- Job: hold a cylindrical ball nut against the shoulder of its aluminium barrel, in a linear axis.
- Datum: the barrel's open end. The nut's face lies 7 mm inside it.
- Barrel: M24 x 1, full thread to 4.25 mm deep; beyond that only 23 mm is sure to be clear.
- Nut: 22 mm outside. A polymer end piece, Ø18, stands 0.3 mm back from its face and must not be loaded.
- A 12 mm screw runs through the middle and is already there when this part is tightened.
- Thrust 400 N both ways, reversing at every stroke; greased, 0 to 50 °C.
- Quantity: 1,500 a year.

With the screw in the way, a solid key cannot reach the centre. The ring is therefore tightened by a face spanner in two 2.5 mm holes, 18 mm apart and 3 mm deep, which straddles the screw.

It is 7 mm long and ends flush with the barrel. The thread fades out above the nut, so the ring has a plain nose 2 mm long and 22.5 mm across, then a chamfer up to the M24 x 1 thread. The nose presses on the nut's steel rim between 18 mm and its chamfer at 21 mm: 400 N / 92 mm² = 4.4 MPa. The polymer piece lies 0.3 mm back and stays unloaded, although the ring covers most of it. The 13 mm bore clears the screw by 0.5 mm all round.

Thrust that reverses at every stroke can work a plain thread loose, and the ring has no lock of its own. It therefore goes in with medium-strength locking compound, on threads free of grease; the compound must be kept off the screw, the balls and the polymer piece.

Turned from 11SMnPb30 bar, drilled and blackened.

CAD program (build123d, mm):

```python
"""Nut ring. Its nose stands on the nut's face at z = 0; the barrel's open end is at z = 7."""

from math import radians, tan
from build123d import *

DRILL_POINT = 140
MOUTH = 0.3  # chamfer on small holes
RING_NOSE = 2
RING_CHAMFER = 0.75
NUT_RING_THREAD, NUT_RING_L, NUT_RING_BORE = 24, 7, 13
PIN_HOLE_D, PIN_HOLE_PITCH, PIN_HOLE_DEPTH = 2.5, 18, 3  # for a face spanner


def round_corners(sketch, corners):
    """Rounds each corner that is given as (u, v, radius)."""
    for u, v, *radius in corners:
        if radius:
            fillet(sketch.vertices().sort_by_distance((u, v, 0))[0], radius[0])


def outline(corners):
    """A closed sketch through corners (u, v) or (u, v, radius)."""
    with BuildSketch() as sketch:
        with BuildLine():
            Polyline([corner[:2] for corner in corners], close=True)
        make_face()
        round_corners(sketch, corners)
    return sketch.sketch


def turned(corners, axis=Axis.Z):
    """A round solid from its half section: corners are (diameter, place along the axis), with or without a radius."""
    plane = Plane.XZ if axis == Axis.Z else Plane(origin=(0, 0, 0), x_dir=(0, 1, 0), z_dir=(0, 0, -1))
    with BuildPart() as part:
        with BuildSketch(plane):
            add(outline([(d / 2, *rest) for d, *rest in corners]))
        revolve(axis=axis)
    return part.part


def point_length(d):
    return d / 2 / tan(radians(DRILL_POINT / 2))


def hole(*steps, mouth=MOUTH, flat=False):
    """What drills and cutters take away below z = 0: steps of (diameter, depth), widest first."""
    corners, top = [(0, 0), (steps[0][0] + 2 * mouth, 0)][: 2 if mouth else 1], mouth
    for d, depth in steps:
        corners += [(d, -top), (d, -depth)]
        top = depth
    return turned([*corners, (0, -top - (0 if flat else point_length(steps[-1][0])))])


def ring_section(thread, length, bore):
    """Corners of a threaded ring from its nose, which bears on a bearing or nut, up to its face."""
    nose = thread - 2 * RING_CHAMFER
    return [(bore, 0), (nose, 0), (nose, RING_NOSE), (thread, RING_NOSE + RING_CHAMFER), (thread, length - RING_CHAMFER), (nose, length)]


with BuildPart() as ring:
    add(turned([*ring_section(NUT_RING_THREAD, NUT_RING_L, NUT_RING_BORE), (NUT_RING_BORE, NUT_RING_L)]))
    with Locations([(way * PIN_HOLE_PITCH / 2, 0, NUT_RING_L) for way in (-1, 1)]):
        add(hole((PIN_HOLE_D, PIN_HOLE_DEPTH), mouth=0), mode=Mode.SUBTRACT)

result = ring.part
```
